Background: a sheet-metal cage for two modules is open at the back. This piece closes and shields it, and backs the spring that pushes the modules out. Millimetres: x from the mouth, y from the centre plane, z from the floor's underside.

- The cage's outer faces are y = ±14.375 and z = 9.45. It ends at x = 48.55, with a 0.25 spring plate behind it.
- Catches, 0.35 proud, 2.1 wide and 1.1 long, are centred at x = 46.65: two on the roof at y = ±8, one on each wall at z = 3.6. Their free edges face forward. The piece comes on from behind.
- A tab 0.25 thick and 2.4 high comes through at y = 0, z = 3.6, and is folded over the outside.
- Board: face z = -0.25, 2.4 thick, plated 1.4 holes at x = 48.925, y = ±2.325, ±7.125 and ±11.925.
- Load: 26 N rearward at each of y = ±7.125.
- Fitted without heat; no rust; 500,000 a year.

A rear wall with three forward flanges, folded from 0.25 mm nickel silver in a progressive die, covers the opening and overlaps roof and walls by almost 4 mm. The alloy needs no plating against rust. The corners between the flanges stay open, so each one folds freely.

The flanges lie 0.05 outside the cage. Their four windows ride over the catches and drop behind them, and the catches' cut edges then block the way back. Slots of 3.7 mm through the bends let the flanges give as they pass.

The rearward push is shared. The snaps hold the top and sides, the folded tab holds the middle through a slot of 0.45 x 3.2, and six eye pins hold the lower edge in the board. The pins are 1.6 across for holes of 1.4. Their shoulders land on the board, and their tips stop 2.05 below its face, inside its thickness.

The model, in CadQuery:

```python
"""Rear cover."""

import cadquery as cq

T = 0.25
BEND_R = 0.3
CORNER_R = 0.15
SLIT = 0.3
PLAY = 0.05
PORT_W, PORT_H, PORT_L = 14, 8.95, 48.8
PITCH = PORT_W + T
WIDTH, HEIGHT = 2 * PORT_W + 3 * T, PORT_H + 2 * T
SIDES = (-1, 1)
PORTS = [side * PITCH / 2 for side in SIDES]
FLANGE_Y = WIDTH / 2 + PLAY  # inner face of the side flanges
HEM_Z = 0.75  # lower edge of walls and cover
BOARD_Z = -T  # the host board's face, 9.7 under the cage's roof; the pins' shoulders land on it
PIN_L, PIN_BEAM, PIN_SHOULDER = 2.3, 0.4, 1.8
WALL_PIN = (1.6, BOARD_Z, -PIN_L, 0.3)  # across the eye, z of shoulder and tip, outline within the shoulder; seated on the board
COVER_PIN_PITCH = 4.8
SLOT_W = 0.45
FLANGE_R = 0.4
CATCH_PLAY = 0.15
COVER_CATCH_X, COVER_CATCH_Y, COVER_CATCH_Z, COVER_CATCH = 46.65, 8, 3.6, (2.1, 1.1)
REAR_SLOT_Z = 3.6
REAR_SLOT_L = 3.2
COVER_X = 44.7
COVER_TOP = HEIGHT + PLAY
COVER_SLOT_L, COVER_SLOT_Y, COVER_SLOT_Z = 3.7, 8.4, 4.2


def eye_pins(positions, width, shoulder_z, tip_z, root):
    """Eye-of-the-needle pins under their shoulders."""
    depth = (shoulder_z - tip_z - root) / 2
    plane = cq.Workplane("YZ", origin=(PORT_L, 0, 0))
    centres = [(y, shoulder_z - depth) for y in positions]
    shoulders = (
        plane.pushPoints([(y, (shoulder_z + HEM_Z) / 2) for y in positions])
        .rect(PIN_SHOULDER, HEM_Z - shoulder_z)
        .extrude(T)
    )
    outlines = plane.pushPoints(centres).ellipse(width / 2, depth + root).extrude(T)
    eyes = plane.pushPoints(centres).ellipse(width / 2 - PIN_BEAM, depth - T).extrude(T)
    return shoulders.union(outlines).cut(eyes)


half_width, top = FLANGE_Y - BEND_R, COVER_TOP - BEND_R

# Rear wall with its side flanges, then the top flange
wall = (
    cq.Workplane("XY", origin=(0, 0, HEM_Z))
    .polyline([
        (COVER_X, -FLANGE_Y - T),
        (PORT_L + T, -FLANGE_Y - T),
        (PORT_L + T, FLANGE_Y + T),
        (COVER_X, FLANGE_Y + T),
        (COVER_X, FLANGE_Y),
        (PORT_L, FLANGE_Y),
        (PORT_L, -FLANGE_Y),
        (COVER_X, -FLANGE_Y),
    ])
    .close()
    .extrude(top - HEM_Z)
    .edges("|Z").edges(">>X[-2]").fillet(BEND_R)
    .edges("|Z").edges(">>X").fillet(BEND_R + T)
)
roof = (
    cq.Workplane("XZ")
    .polyline([
        (PORT_L, HEM_Z),
        (PORT_L + T, HEM_Z),
        (PORT_L + T, COVER_TOP + T),
        (COVER_X, COVER_TOP + T),
        (COVER_X, COVER_TOP),
        (PORT_L, COVER_TOP),
    ])
    .close()
    .extrude(half_width, both=True)
    .edges("|Y").edges(">>(1,0,1)[-2]").fillet(BEND_R)
    .edges("|Y").edges(">>(1,0,1)").fillet(BEND_R + T)
)
cover = (
    wall.union(roof)
    .faces("<X").edges().filter(lambda edge: edge.Length() < 2 * T)
    .fillet(FLANGE_R)
)

# Pins
pin_positions = [port + i * COVER_PIN_PITCH for port in PORTS for i in (-1, 0, 1)]
cover = cover.union(eye_pins(pin_positions, *WALL_PIN))

# Snap windows, whose edges drop behind the free ends of the catches
window_x = COVER_CATCH_X - PLAY
window_w, window_l = COVER_CATCH[0] + 2 * CATCH_PLAY, COVER_CATCH[1]
side_windows = (
    cq.Workplane("XZ", origin=(window_x, 0, COVER_CATCH_Z))
    .rect(window_l, window_w)
    .extrude(WIDTH, both=True)
    .edges("|Y").fillet(CORNER_R)
)
top_windows = (
    cq.Workplane("XY", origin=(window_x, 0, HEIGHT))
    .pushPoints([(0, side * COVER_CATCH_Y) for side in SIDES])
    .rect(window_l, window_w)
    .extrude(2 * T)
    .edges("|Z").fillet(CORNER_R)
)
cover = cover.cut(side_windows).cut(top_windows)

# Slots through the bends that ease the flanges, and the slot for the folded tab
cut = 2 * (BEND_R + T + PLAY)
slots = (
    cq.Workplane("YZ", origin=(PORT_L + T, 0, 0))
    .pushPoints([(side * COVER_SLOT_Y, COVER_TOP + T) for side in SIDES])
    .rect(COVER_SLOT_L, cut)
    .extrude(-cut / 2)
    .pushPoints([(side * (FLANGE_Y + T), COVER_SLOT_Z) for side in SIDES])
    .rect(cut, COVER_SLOT_L)
    .extrude(-cut / 2)
    .pushPoints([
        (side * (FLANGE_Y + T - cut / 2), COVER_SLOT_Z + end * (COVER_SLOT_L - SLIT) / 2)
        for side in SIDES
        for end in (-1, 1)
    ])
    .slot2D(2 * SLIT, SLIT)
    .extrude(-cut / 2)
    .pushPoints([(0, REAR_SLOT_Z)])
    .rect(SLOT_W, REAR_SLOT_L)
    .extrude(-cut / 2)
)
result = cover.cut(slots)
```
